At each end of its travel, the robot's carriage can run into a crush buffer if the limit switches fail. Design the bracket that carries this buffer on the column's front, a 6 mm mild steel wall with a butt weld down its middle, behind the bracket.

The buffer is 25 mm in diameter, with an M8 stud 10 mm long. Its axis is vertical, 45 mm in front of the wall, and it pushes on the bracket with 7 kN while it folds. The upper bracket is the same piece turned over; its foot ends 5 mm below a window 110 mm wide in the wall. Two drive chains run past, one on each side, and leave 27 mm from the buffer's axis to either of them. In front, the carriage and its bellows pass 69 mm from the wall. The bracket must survive a crash; only the buffer is renewed. 240 are needed yearly.

The load is a push of 7 kN at 45 mm from the wall, so 315 N m at the foot. A console cut from thick plate and stood on edge takes this best. It's mild steel, laser-cut and welded to the column, whose seam is first ground flush under the foot.

The plate is 25 mm thick, as wide as the buffer, and leaves 14 mm to each chain. At the wall it is 75 mm high: 315,000 / (25 × 75² / 6) = 13 MPa, low enough for the weld. The 6 mm wall behind it is the softer part, and how far it gives in a crash has to be tested, at the upper bracket, where the window's edge makes it softest. Outward the underside slopes up to 30 mm high at the nose, where there is little bending.

The seat extends 65 mm from the wall, 20 past the buffer's axis, so the buffer's whole foot is supported, and the nose stays 4 mm clear of the bellows. Its M8 thread is blind and 14 mm deep, so the 10 mm stud can't bottom before the buffer is tight.

The part in CadQuery (millimetres):

```python
"""Buffer bracket, the lower one. The buffer stands on z = 0 about the z axis; the wall's face is y = 45."""

import math
import cadquery as cq


def tan(degrees):
    return math.tan(math.radians(degrees))


LIFT_BUFFER = (25, 50, 35, 7, 8)
PITCH = {3: 0.5, 4: 0.7, 5: 0.8, 6: 1, 8: 1.25, 10: 1.5, 12: 1.75, 16: 2, 24: 3}
BUFFER_STUD = 10
COLUMN_FRONT = -115
BUFFER_Y, BUFFER_BRACKET = -160, (25, 65, 75)


def tap_blind(size, depth):
    """A blind thread, its core hole three pitches deeper and ending in the drill's point."""
    core, deep = size - PITCH[size], depth + 3 * PITCH[size]
    return (
        cq.Workplane("XZ")
        .polyline([
            (0, 0),
            (size / 2, 0),
            (size / 2, -depth),
            (core / 2, -depth),
            (core / 2, -deep),
            (0, -deep - core / 2 / tan(59)),
        ])
        .close()
        .revolve(360, (0, 0), (0, 1))
    )


t, length, height = BUFFER_BRACKET
foot = COLUMN_FRONT - BUFFER_Y

bracket = (
    cq.Workplane("YZ")
    .polyline([(foot, 0), (foot - length, 0), (foot - length, -30), (foot - 15, -height), (foot, -height)])
    .close()
    .extrude(t / 2, both=True)
)
for y, z, radius in [(foot - length, 0, 3), (foot - length, -30, 10), (foot - 15, -height, 5)]:
    bracket = bracket.edges(cq.selectors.NearestToPointSelector((0, y, z))).fillet(radius)

bracket = bracket.cut(tap_blind(LIFT_BUFFER[4], BUFFER_STUD + 4))

result = bracket
```
